Each joint of an artificial hand is turned by a worm that must hold the joint still when the motor is off. It drives a bronze wheel of 27 teeth, module 0.6 mm, cut by a hob that copies the worm, and runs inside a 9.1 mm bore between bronze guides of 4 mm bore at the motor end and 3 mm at the other, which closes in by 0.03 mm when it is pressed into the housing, with a 4 x 9 mm thrust bearing and a 0.2 mm shim at the motor end; from the wheel's axle, the 3 mm guide starts at 4.05 mm, and toward the motor the bearing at 5.6 mm and the gearhead's shaft end at 9.8 mm. The gearhead offers a hexagon, 2 mm across flats and 2.8 mm long, that may take no thrust, and gives 0.11 N m, or 414 rpm running free; a person forcing the joint adds up to 610 N of thrust, the mesh is greased, and 2,400 are needed a year.

Locking decides the thread. One start of module 0.6 on a 7 mm pitch diameter has a lead angle of 4.9 degrees. Friction of 0.1 at rest holds up to 6.1 degrees, so the joint can't drive the worm back. The outside is then 8.2 mm, which clears the 9.1 mm bore.

The worm is turned and threaded from 42CrMo4, hardened, ground on its journals and polished on its flanks, since friction in the mesh costs torque. Steel is stronger than the wheel's bronze, so the thread is thinned by 0.2 mm and the bronze teeth gain as much.

The thread is 9.4 mm long, five turns. The journals are 3.97 and 2.94 mm; the shoulder beside the larger one passes the thrust through the shim to the bearing. A grinding wheel can't leave a square corner there: a radius of 0.2 mm would hold the shim, which has only 0.015 mm of room round the journal, 0.12 mm off the shoulder. So each journal has an undercut at its shoulder, 0.5 mm wide and 0.1 mm deep, in which the wheel runs out. The shim lies wholly over the larger undercut, whose far end slopes so that the shim slides off again; the bearing reaches past it and stays centred on the journal. The smaller undercut leaves 1.8 mm of ground journal in the 3 mm guide.

A broached hexagon socket, 2.05 mm across flats and 3 mm deep, lets the gearhead's shaft float. It is closed all round, so the journal outside it stays whole.

The model, in build123d:

```python
"""Worm."""

import math
from build123d import *

MODULE = 0.6
WORM_PITCH_D = 7
PRESSURE = 20
THINNING = 0.2  # the steel thread gives up so much of its thickness to the bronze teeth
LEAD = math.pi * MODULE
WORM_R, WORM_ROOT = WORM_PITCH_D / 2 + MODULE, WORM_PITCH_D / 2 - 1.25 * MODULE
WORM_Z, WORM_ENDS, JOURNALS = (-5.4, 4), (-12.3, 6.6), (4, 3)
SOCKET_AF = 2.05
SOCKET_DEPTH = 3
SOCKET_PILOT = 4.5
RUN = 0.03
BUSH_PRESS = 0.03
UNDERCUT = 0.5, 0.1  # width and depth at each journal's shoulder, where the grinding wheel runs out


def rod(place, d, start, end):
    return Solid.make_cylinder(d / 2, end - start, Plane(place).offset(start))


def cone(place, d, depth):
    """A 90 degree countersink or lead-in, d across at the place and narrowing below it."""
    return Solid.make_cone(d / 2 - depth, d / 2, depth, Plane(place).offset(-depth))


def half_section(points):
    """The sketch of a turned piece from radii and heights."""
    return Face(Wire.make_polygon([(r, 0, z) for r, z in points]))


WORM_JOURNALS = JOURNALS[0] - RUN, JOURNALS[1] - RUN - BUSH_PRESS
WORM_BLANK = [(WORM_JOURNALS[0] / 2 - 0.2, WORM_ENDS[0]), (WORM_JOURNALS[0] / 2, WORM_ENDS[0] + 0.3), (WORM_JOURNALS[0] / 2, WORM_Z[0] - UNDERCUT[0]),
              (WORM_JOURNALS[0] / 2 - UNDERCUT[1], WORM_Z[0] - UNDERCUT[0] + UNDERCUT[1]), (WORM_JOURNALS[0] / 2 - UNDERCUT[1], WORM_Z[0]), (WORM_R - 0.4, WORM_Z[0]), (WORM_R, WORM_Z[0] + 0.4),
              (WORM_R, WORM_Z[1]), (WORM_JOURNALS[1] / 2 - UNDERCUT[1], WORM_Z[1]), (WORM_JOURNALS[1] / 2 - UNDERCUT[1], WORM_Z[1] + UNDERCUT[0] - UNDERCUT[1]),
              (WORM_JOURNALS[1] / 2, WORM_Z[1] + UNDERCUT[0]), (WORM_JOURNALS[1] / 2, WORM_ENDS[1] - 0.3), (WORM_JOURNALS[1] / 2 - 0.3, WORM_ENDS[1])]


def groove_width(radius):
    return LEAD / 2 + THINNING + 2 * (radius - WORM_PITCH_D / 2) * math.tan(math.radians(PRESSURE))


rim = WORM_R + 0.2
with BuildPart() as groove:
    section = half_section([(WORM_ROOT, -groove_width(WORM_ROOT) / 2), (rim, -groove_width(rim) / 2), (rim, groove_width(rim) / 2), (WORM_ROOT, groove_width(WORM_ROOT) / 2)])
    sweep(section, Edge.make_helix(LEAD, LEAD, WORM_PITCH_D / 2), is_frenet=True)
with BuildPart() as worm:
    revolve(half_section([(0, WORM_ENDS[0]), *WORM_BLANK, (0, WORM_ENDS[1])]), Axis.Z)
    for turn in range(-4, 3):
        add(Pos(0, 0, turn * LEAD) * Rot(0, 0, 90) * groove.part, mode=Mode.SUBTRACT)
    mouth = Pos(0, 0, WORM_ENDS[0]) * Rot(180, 0, 0)
    with BuildSketch(mouth):  # a closed socket, which leaves the journal round
        RegularPolygon(SOCKET_AF / 2, 6, major_radius=False)
    extrude(amount=-SOCKET_DEPTH, mode=Mode.SUBTRACT)
    add([rod(mouth, SOCKET_AF, -SOCKET_PILOT, 0), cone(mouth, SOCKET_AF + 0.6, 0.5)], mode=Mode.SUBTRACT)

result = worm.part
```
